- Job: cover the load terminals of an indoor 660 V breaker and frame its setting panel, IP20 at the front. Electricians take it off alone; the setting unit and its leads stay on the base.
- Datum, mm: x from centre, y back from the breaker's face, z above its foot.
- Base: 225 wide, seam y67; M5 inserts at x±104.5, z63.5. The main cover begins at z95.
- Setting panel: x±74, z43 to 85.5, front at y1.5; its upper corners step in by 4 above z76.5. The tray behind it, x±75.2, z38.5 to 89, starts at y4.
- M6 panel screws at x±37.5, z12 are driven with the cover on.
- Three loose 1.5 mm shields, 46 wide, at z4, x0 and ±75, front edges y67.1, must stay in.
- Leads, Ø3.6, cross the upper edge at x57 on the seam.
- Yearly number: 6,000.

Since the setting unit stays behind when this cover is removed, the cover only frames it. The window follows the panel's outline with 0.5 mm of play all round. Round it the face is 3.6 mm thick, which leaves 0.4 mm to the rim of the tray.

The leads pass through a notch 10 mm wide and 5 mm deep, open at the seam. A closed hole would tie the cover to the wiring.

The two screws sit near the edges, outside the tray. Each recess gives 6 mm of room inward from the screw's axis. The same room outward would leave a rim of less than 1.5 mm, so the recesses run out through the sides.

Two notches in the foot, 24 mm wide and 22 mm deep, clear the panel screws. The 5 mm end wall closes 0.1 mm in front of the terminal shields. The face also has four blind holes.

I choose compression-moulded BMC, a stiff, insulating thermoset. All openings face the front or the seam, so the mould needs no slides.

CAD program (CadQuery, mm):

```python
"""Lower cover."""

from math import cos, radians, tan
import cadquery as cq

HALF = 112.5
SEAM = 67
PITCH = 75
SIDES = (-1, 1)
DRAFT = 0.6  # on all moulded walls
SHUT_OFF = 3  # the draft of openings in which the mould's halves shut on each other
CORNER = 2  # radius of the lead notch's corners
WALL = 5
SIDE_WALL = 6
THIN_WALL = 4
NOTCH_WALL = 4.5
LOWER_SEAM = 95
SEAM_GAP = 0.2
FOOT_BEVEL = [(107, 0), (HALF, 14)]
PARTITION = PITCH / 2
SET_BACK = 2.5  # of the foot band, from the face
FOOT_NOTCH = (24, 22)
FOOT_BAND = 25
LOWER_SCREWS = [(s * 104.5, 63.5) for s in SIDES]
END_SEAT = 8.5
EDGE_RECESS = (6, 14)
M5_CLEAR = 5.5
PILLAR_D = 13
PANEL_Z = (43, 85.5)
PANEL_BACK = 4
PANEL_EDGE = [(74, PANEL_Z[0]), (74, 76.5), (70, 80.5), (70, PANEL_Z[1])]
BLIND_HOLES = [(s * 80, z) for s in SIDES for z in (30, 85)]
BLIND_HOLE = (6, 5)
LEAD_WAY = (10, 5)  # width and depth of their notch in the covers' end walls


def both_sides(half):
    """A whole outline from its right half."""
    return [*half, *[(-x, y) for x, y in reversed(half)]]


def rect(x0, x1, y0, y1):
    return [(x0, y0), (x1, y0), (x1, y1), (x0, y1)]


BRACKET_X = (51.3, 104)
BRACKET_ARM = 11.5
LEAD_X = BRACKET_X[0] + BRACKET_ARM / 2


def arched(w, h):
    """An upright slot whose ends are shallow arches."""
    r, slope = 0.8 * w, radians(30)
    apex = h / 2 + r * (1 / cos(slope) - 1)
    shoulder = apex - w / 2 * tan(slope)
    corners = [(w / 2, -shoulder), (w / 2, shoulder), (0, apex), (-w / 2, shoulder), (-w / 2, -shoulder), (0, -apex)]
    return (
        cq.Sketch()
        .polygon([*corners, corners[0]])
        .vertices(">Y or <Y")
        .fillet(r)
        .reset()
        .vertices(">X or <X")
        .fillet(1.5)
        .reset()
    )


def prism(corners, y0, y1, draft=DRAFT):
    """An outline in (x, z) at y0, drawn to y1 and narrowing by its draft."""
    return cq.Workplane("XZ", origin=(0, y0, 0)).polyline(corners).close().extrude(y0 - y1, taper=draft)


def posts(places, d, y0, y1, draft=DRAFT):
    """Round bosses or cored holes at (x, z), d across at y0 and narrowing to y1."""
    return cq.Workplane("XZ", origin=(0, y0, 0)).pushPoints(places).circle(d / 2).extrude(y0 - y1, taper=draft)


def inside_corner(edge, solid):
    middle = edge.positionAt(0.5)
    a, b = [face.normalAt(middle) for face in edge.ancestors(solid, "Face").Faces()][:2]
    return a.getAngle(b) > radians(10) and solid.isInside(middle + (a - b) * 0.1)


def lead_way():
    """The trip lead's notch, open to the seam, so that either cover lifts off it"""
    root, top = LEAD_WAY[0] / 2, LEAD_WAY[0] / 2 - LEAD_WAY[1] * tan(radians(SHUT_OFF))
    return (
        cq.Workplane("XY", origin=(LEAD_X, 0, LOWER_SEAM))
        .polyline(both_sides([(root, SEAM), (top, SEAM - LEAD_WAY[1])]))
        .close()
        .extrude(2 * THIN_WALL, both=True)
        .edges("|Z and <Y")
        .fillet(CORNER)
    )


LOWER_TOP, LOWER_INSIDE = LOWER_SEAM - SEAM_GAP / 2, PANEL_BACK - 0.4
LOWER_OUTLINE = both_sides([*FOOT_BEVEL, (HALF, LOWER_TOP)])

cover = prism(LOWER_OUTLINE, SEAM, 0)
cover = cover.cut(prism(rect(-HALF, HALF, -1, FOOT_BAND), 0, SET_BACK, 0))
cover = cover.cut(prism(both_sides([(FOOT_BEVEL[0][0] - THIN_WALL, WALL), (HALF - SIDE_WALL, FOOT_BEVEL[1][1]), (HALF - SIDE_WALL, LOWER_TOP - THIN_WALL)]), SEAM, LOWER_INSIDE))
cover = cover.union(prism(both_sides([(FOOT_BEVEL[0][0] - 2, 2), (HALF - 2, FOOT_BAND + THIN_WALL)]), LOWER_INSIDE, SET_BACK + THIN_WALL))  # behind the foot band
inward, half = EDGE_RECESS[0], EDGE_RECESS[1] / 2
for s, (x, z) in zip(SIDES, LOWER_SCREWS):
    cover = (
        cover
        .union(prism(rect(s * PARTITION - FOOT_NOTCH[0] / 2 - NOTCH_WALL, s * PARTITION + FOOT_NOTCH[0] / 2 + NOTCH_WALL, 2, FOOT_NOTCH[1] + NOTCH_WALL), SET_BACK + 3, SEAM))
        .union(prism(rect(x - s * (inward + THIN_WALL), s * (HALF - 2), z - half - THIN_WALL, z + half + THIN_WALL), LOWER_INSIDE, END_SEAT + THIN_WALL))
        .union(prism(rect(x - s * PILLAR_D / 2, s * (HALF - 2), z - PILLAR_D / 2, z + PILLAR_D / 2), LOWER_INSIDE, SEAM))
    )

# the inside corners, but not the step above the foot band outside
solid = cover.solids().val()
cover = (
    cover.edges()
    .filter(lambda e: e.Center().y > SET_BACK + 0.5 and inside_corner(e, solid))
    .fillet(LOWER_INSIDE / 2)
)

for s, (x, z) in zip(SIDES, LOWER_SCREWS):
    foot_notch = (
        cq.Workplane("XZ", origin=(s * PARTITION, SET_BACK, 0))
        .placeSketch(arched(FOOT_NOTCH[0], 2 * FOOT_NOTCH[1]))
        .extrude(SET_BACK - SEAM, taper=DRAFT)
    )
    edge_recess = (
        cq.Workplane("XZ", origin=(s * HALF, 0, z))
        .placeSketch(cq.Sketch().rect(2 * (HALF - abs(x) + inward), 2 * half).vertices().fillet(4).reset())
        .extrude(-END_SEAT, taper=DRAFT)
    )
    cover = cover.cut(foot_notch).cut(edge_recess)
cover = cover.cut(posts(LOWER_SCREWS, M5_CLEAR + 1.3, SEAM, END_SEAT))
cover = cover.cut(lead_way())

# the panel's opening: its full width up to the sloping shoulders, and the narrower top between them
foot, shoulder, neck, top = [(x + 0.5, z + 0.5 * (1 if z > PANEL_Z[0] else -1)) for x, z in PANEL_EDGE]
cover = cover.cut(prism(both_sides([foot, shoulder, (neck[0] - (top[1] - neck[1]), top[1])]), 0, PANEL_BACK))
cover = cover.cut(prism(both_sides([(neck[0], foot[1]), top]), 0, PANEL_BACK))

cover = cover.union(posts(BLIND_HOLES, BLIND_HOLE[0] + 3, LOWER_INSIDE, BLIND_HOLE[1] + 3))
cover = cover.cut(posts(BLIND_HOLES, BLIND_HOLE[0], 0, BLIND_HOLE[1]))

result = cover
```
